- Links a robot's elbow to its vertical tool shaft, 400 mm apart, and houses cables and two belts. Datum: tool axis, underside z = 0.
- Elbow, from below: reducer pilot Ø85, sixteen M4 on Ø77 driven from above. From above: motor flange, spigot Ø64, four M5 on Ø96, face at z 12.
- Tool end, from below: bearing housing, pilot Ø70, six M4 on Ø79.
- On top: a lift tower 147 × 94 mm from x −28, face at z 70, placed by two pins.
- On the centreline: lift motor's plate, from below, at x 105, face at z 7; elbow's stop post, from below, M16 × 1.5 at x 330; conduit's standpipe, on top, M36 × 1.5 at x 314.
- Protective earth: M4 screw on the floor, inside, at x 192, y −33.
- Lift belt at z 23.5, fitted from below; tool belt at z 38.5, driven from x 161.
- Folded, at 145°, the arm must stay within 63 mm of its centreline to pass the robot's base; within 55 mm at 146.4°, where the stop post's steel core ends a crash.
- About 80 N m of bending at the elbow, 98 N m of drive torque.
- 150 a year, dry halls.

A straight hollow beam with the same section throughout suits an extrusion: 150 pieces use about 81 m of profile a year. It is 102 mm wide on the flats and 108 over its barrel sides, or 54 mm to each side: inside the 63 mm limit, and inside the 55 mm one by only 1 mm.

The floor is 13 mm because reducer, housing, motor plate and bracket all thread or seat in it. The roof is 8 mm, enough for the tower's M5 threads. At the elbow the roof is open over 86 mm, yet 80 N m makes only about 5 MPa in what remains.

The two shafts must stand parallel. The underside is milled first, with the elbow's and the tool's seats; the top and the motor flange's seat follow while the arm lies on it.

A well in the floor, open below over its rear part, lets the lift belt in from below and along to its place. Its upper rim is bevelled by 2 mm to spare the cables. A second window gives access to the wiring. The arm is painted, with its seats masked, and with them the floor round the earth screw, whose lug needs bare metal.

CAD program (CadQuery, mm):

```python
"""Forearm."""

import math
import cadquery as cq

PITCH = {2.5: 0.45, 3: 0.5, 4: 0.7, 5: 0.8, 6: 1, 8: 1.25, 12: 1.75}
CLEARANCE = {2.5: 2.9, 3: 3.4, 4: 4.5, 5: 5.5, 6: 6.6, 8: 9}
COUNTERBORE = {3: 6.2, 4: 7.5, 5: 9.5, 6: 11}
LEAD_IN = 0.5
EDGE = 0.3
DOWEL_TIGHT = 5.98


def polar(radius, angle):
    return radius * math.cos(math.radians(angle)), radius * math.sin(math.radians(angle))


def circle_of(diameter, count, start=0, centre=(0, 0)):
    turns = [math.radians(start + 360 * k / count) for k in range(count)]
    return [(centre[0] + diameter / 2 * math.cos(a), centre[1] + diameter / 2 * math.sin(a)) for a in turns]


def both_sides(xs, y):
    return [(x, side * y) for x in xs for side in (-1, 1)]


LINK = 400  # shoulder to elbow, and elbow to tool
PLUG_Y = 9
SPLINE_SCREWS = 16


class ELBOW:
    pilot = 85
    spline_circle = 77
    screw = 4
    sunk = 4
    bore = 64
    flange_circle = 96
    flange_screw = 5
    wall = 12


def spline_holes(joint, centre=(0, 0)):
    return circle_of(joint.spline_circle, SPLINE_SCREWS, 180 / SPLINE_SCREWS, centre)


def flange_holes(joint, centre=(0, 0)):
    return circle_of(joint.flange_circle, 4, 45, centre)


FORE_EARTH = (192, -33)
END_T, END_SCREW_EDGE, ARM_EDGE_R, ARM_ROOM_R = 2, 4.5, 2, 2


class FORE:
    front = -60  # x from the tool axis
    rear = 480
    flat = 102
    barrel = 108
    h = 70
    floor = 13
    roof = 8
    room = 90
    middle_screw = 7


class CORE:
    """Steel core of the elbow's stop post; its stud screws into the floor."""
    stud = 16


class ELBOW_POST:
    """Hangs under the floor and ends the elbow's swing."""
    radius = 70  # from the elbow's axis


def on_arc(radius, angle):
    return [polar(radius, side * angle) for side in (-1, 1)]


def end_screws(arm):
    """y, z of the end plate's screws."""
    return [(y, z) for z, y in both_sides((END_SCREW_EDGE, arm.h - END_SCREW_EDGE), arm.flat / 2 - END_SCREW_EDGE)] + [(0, arm.middle_screw)]


FORE_PIPE_X = LINK - 86
PIPE_THREAD = 36
USER_X = 264
USER_SCREW_Y = 21.5
USER_SLOT_L = 13
USER_SLOT_W = 30
FORE_AIR = [(233, -38 + 18 * k) for k in range(3)]
UNION_D = 10
BUTTON_AT, BUTTON_D = (238, 20), 16  # brake release, behind the hood, where one hand presses while the other holds the shaft


class CLIP:
    """P-clips keep the lift motor's cables on the floor, under the roll pulley."""
    x = 192
    screw = 8  # from the cable's side


POWER_D, FEEDBACK_D = 6, 5  # motor and encoder cables
CLIP_SCREWS = [(CLIP.x, side * (PLUG_Y + d / 2 + CLIP.screw)) for side, d in ((1, POWER_D), (-1, FEEDBACK_D))]
HOUSING_PILOT = 70
HOUSING_SCREWS = [place for angle in (45, 90, 135) for place in on_arc(39.5, angle)]


class HTD_3M:
    pitch = 3


class HTD_5M:
    pitch = 5


class ROLL_BELT:
    form = HTD_5M
    teeth = 93
    driven = 40
    driver = 16


class LIFT_BELT:
    form = HTD_3M
    teeth = 67
    driven = 36
    driver = 30


def pitch_radius(form, teeth):
    return teeth * form.pitch / (2 * math.pi)


def centres(belt):
    """The distance between the pulleys that makes the belt taut."""
    big, small, span = pitch_radius(belt.form, belt.driven), pitch_radius(belt.form, belt.driver), belt.teeth * belt.form.pitch / 2
    for _ in range(20):
        a = math.asin((big - small) / span)
        span = (belt.teeth * belt.form.pitch - big * (math.pi + 2 * a) - small * (math.pi - 2 * a)) / (2 * math.cos(a))
    return round(span, 1)


ROLL_X = centres(ROLL_BELT)
BRACKET_SCREWS = both_sides((-11, 11), 32)
SCREW_X = 54
GUIDE_X = 97
LIFT_MOTOR_X = SCREW_X + centres(LIFT_BELT)
MOTOR_PLATE_W = 88
MOTOR_PLATE_R = 6
MOTOR_POCKET = 7
MOTOR_PLATE_SCREWS = both_sides((-14, 14), 37)
TOWER_SCREWS = both_sides((-12, GUIDE_X), 40)
TOWER_DOWELS = both_sides((SCREW_X,), 40)
HOOD_W = FORE.flat + 2
HOOD_FRONT = -46
HOOD_FOOT_REAR = 212
HOOD_SCREWS = both_sides((HOOD_FRONT + 5, HOOD_FOOT_REAR - 5), HOOD_W / 2 - 5)  # from above, in the corners of the foot
CAP_X = LINK + 10
CAP_SCREWS = both_sides((-49, 49), HOOD_W / 2 - 5)
POD_SCREWS = both_sides((-43, 43), 41)
HATCH_X, HATCH_L, HATCH_W, HATCH_R, HATCH_RIM = 258, 88, 92, 8, 11  # access plate under the forearm
HATCH_SCREWS = both_sides((-37.5, 37.5), 39.5)
BELT_WELL, BELT_WELL_Z, BELT_WELL_EDGE = (20, 153, 40, 8.5), 6, 2  # in the floor: the lift belt goes in from below and along it, under the screw's end
FLANGE_SEAT = (LINK - 42.5, LINK + 42.5, 85, 9.5)  # milled on the floor for the elbow's motor flange
ROOF_WINDOWS = [(-35, 160, 68, 16), (132, 198, 82, 8), (LINK - 43, LINK + 43, 86, 10), (USER_X - USER_SLOT_L / 2, USER_X + USER_SLOT_L / 2, USER_SLOT_W, 3.5)]
FLOOR_WINDOWS = [(130, *BELT_WELL[1:]), (HATCH_X - HATCH_L / 2 + HATCH_RIM, HATCH_X + HATCH_L / 2 - HATCH_RIM, HATCH_W - 2 * HATCH_RIM, 8)]
FLOOR_POCKETS = [((LIFT_MOTOR_X - 37, LIFT_MOTOR_X + 37, MOTOR_PLATE_W + 1, MOTOR_PLATE_R + 0.5), MOTOR_POCKET),
                 ((HATCH_X - HATCH_L / 2 - 0.4, HATCH_X + HATCH_L / 2 + 0.4, HATCH_W + 0.8, HATCH_R), END_T)]
HATCH_RIMS = [(FLOOR_POCKETS[1][0], 0), (FLOOR_WINDOWS[1], END_T)]  # of the access plate's recess and of the window in it, each with its z


def moved(points, x):
    return [(u + x, v) for u, v in points]


def facing(normal, origin, x_dir=(1, 0, 0)):
    """A workplane on a face that looks along the normal."""
    return cq.Workplane(cq.Plane(origin, x_dir, normal))


def over(points, z=0):
    """Places on a face that looks up."""
    return facing((0, 0, 1), (0, 0, z)).pushPoints(points)


def under(x):
    """The place at x on the underside."""
    return facing((0, 0, -1), (x, 0, 0)).pushPoints([(0, 0)])


def endwise(points, x, way):
    """Places (y, z) on a face that looks along +x or -x; the points are alike on both sides."""
    return facing((way, 0, 0), (x, 0, 0), (0, way, 0)).pushPoints(points)


def hole(places, *steps, lead=0, point=False):
    """Cutters for a stepped hole of (diameter, depth) steps below each place."""
    outline, z = [(0, 0)] + [(steps[0][0] / 2 + lead, 0)] * bool(lead), -lead
    for d, depth in steps:
        outline += [(d / 2, z), (d / 2, -depth)]
        z = -depth
    outline.append((0, z - 0.3 * d * point))
    cutter = cq.Workplane("XZ").polyline(outline).close().revolve(360, (0, 0, 0), (0, 1, 0)).val()
    return places.eachpoint(lambda place: cutter.moved(place), True)


def drill_depth(m, depth):
    return depth + 3 * PITCH[m]


def tapped(places, m, depth):
    return hole(places, (m, depth), (m - PITCH[m], drill_depth(m, depth)), point=True)


def sink(m):
    """Depth of a counterbore."""
    return m + 0.5


def counterbored(places, m, through):
    return hole(places, (COUNTERBORE[m], sink(m)), (CLEARANCE[m], through))


def window(opening, z, depth, taper=0):
    """Cutter for a window that goes up (depth > 0) or down from z."""
    x0, x1, width, radius = opening
    outline = cq.Sketch().rect(x1 - x0, width).vertices().fillet(radius).reset()
    way = 1 if depth > 0 else -1
    return facing((0, 0, way), ((x0 + x1) / 2, 0, z)).placeSketch(outline).extrude(abs(depth), taper=taper)


def bevel(opening, z, size, way):
    """Cutter that chamfers the rim of a window that goes up (1) or down (-1) from z."""
    x0, x1, width, radius = opening
    return window((x0 - size, x1 + size, width + 2 * size, radius + size), z, way * size, taper=45)


def arm_tube(arm):
    half, crown, length = arm.flat / 2, arm.barrel / 2, arm.rear - arm.front
    room_h = arm.h - arm.floor - arm.roof
    room = (
        cq.Workplane("YZ", origin=(arm.front, 0, arm.floor + room_h / 2))
        .rect(arm.room, room_h)
        .extrude(length)
        .edges("|X")
        .fillet(ARM_ROOM_R)
    )
    return (
        cq.Workplane("YZ", origin=(arm.front, 0, 0))
        .moveTo(-half, 0)
        .lineTo(half, 0)
        .threePointArc((crown, arm.h / 2), (half, arm.h))
        .lineTo(-half, arm.h)
        .threePointArc((-crown, arm.h / 2), (-half, 0))
        .close()
        .extrude(length)
        .edges("|X")
        .fillet(ARM_EDGE_R)
        .cut(room)
        .cut(tapped(endwise(end_screws(arm), arm.front, -1), 2.5, 7))
        .cut(tapped(endwise(end_screws(arm), arm.rear, 1), 2.5, 7))
    )


FORE_USER_SCREWS = both_sides((USER_X,), USER_SCREW_Y)
FLOOR_THREADS = {"spline housing": (4, HOUSING_SCREWS), "motor plate": (4, moved(MOTOR_PLATE_SCREWS, LIFT_MOTOR_X)), "motor pod": (3, moved(POD_SCREWS, LIFT_MOTOR_X)),
                 "roll bracket": (5, moved(BRACKET_SCREWS, ROLL_X)), "access plate": (2.5, moved(HATCH_SCREWS, HATCH_X)), "cable clips": (4, CLIP_SCREWS),
                 "earth screw": (4, [FORE_EARTH]), "motor flange": (ELBOW.flange_screw, flange_holes(ELBOW, (LINK, 0)))}  # tapped through
ROOF_THREADS = {"lift base": (5, TOWER_SCREWS), "user connector": (3, FORE_USER_SCREWS)}
FORE_POST, COVER_SCREWS = (LINK - ELBOW_POST.radius, 0), HOOD_SCREWS + moved(CAP_SCREWS, CAP_X)

arm = arm_tube(FORE)
for opening in ROOF_WINDOWS:
    arm = arm.cut(window(opening, FORE.h, -FORE.roof))
for opening, depth in [(w, FORE.floor) for w in FLOOR_WINDOWS] + FLOOR_POCKETS:
    arm = arm.cut(window(opening, 0, depth))
arm = arm.cut(window(BELT_WELL, FORE.floor, BELT_WELL_Z - FORE.floor))
arm = arm.cut(bevel(BELT_WELL, FORE.floor, BELT_WELL_EDGE, -1))  # spares the cables
for opening, z in HATCH_RIMS:
    arm = arm.cut(bevel(opening, z, EDGE, 1))
arm = arm.cut(window(FLANGE_SEAT, FORE.floor, ELBOW.wall - FORE.floor))
arm = arm.cut(hole(under(0), (HOUSING_PILOT, FORE.floor), lead=LEAD_IN))  # seat of the spline housing
arm = arm.cut(hole(under(LINK), (ELBOW.pilot, ELBOW.sunk), lead=LEAD_IN))  # seat of the elbow's circular spline
arm = arm.cut(hole(over([(LINK, 0)], ELBOW.wall), (ELBOW.bore, ELBOW.wall), lead=LEAD_IN))  # takes the motor flange
arm = arm.cut(counterbored(over(spline_holes(ELBOW, (LINK, 0)), ELBOW.wall), ELBOW.screw, ELBOW.wall))
for d, points in [*FLOOR_THREADS.values(), (CORE.stud, [FORE_POST])]:
    arm = arm.cut(over(points).circle(d / 2).extrude(FORE.floor + 0.1))
for d, points in [*ROOF_THREADS.values(), (BUTTON_D + 0.4, [BUTTON_AT]), (DOWEL_TIGHT, TOWER_DOWELS), (UNION_D, FORE_AIR), (PIPE_THREAD, [(FORE_PIPE_X, 0)])]:
    arm = arm.cut(over(points, FORE.h).circle(d / 2).extrude(-FORE.roof))
arm = arm.cut(tapped(over(COVER_SCREWS, FORE.h), 3, 7))

result = arm
```
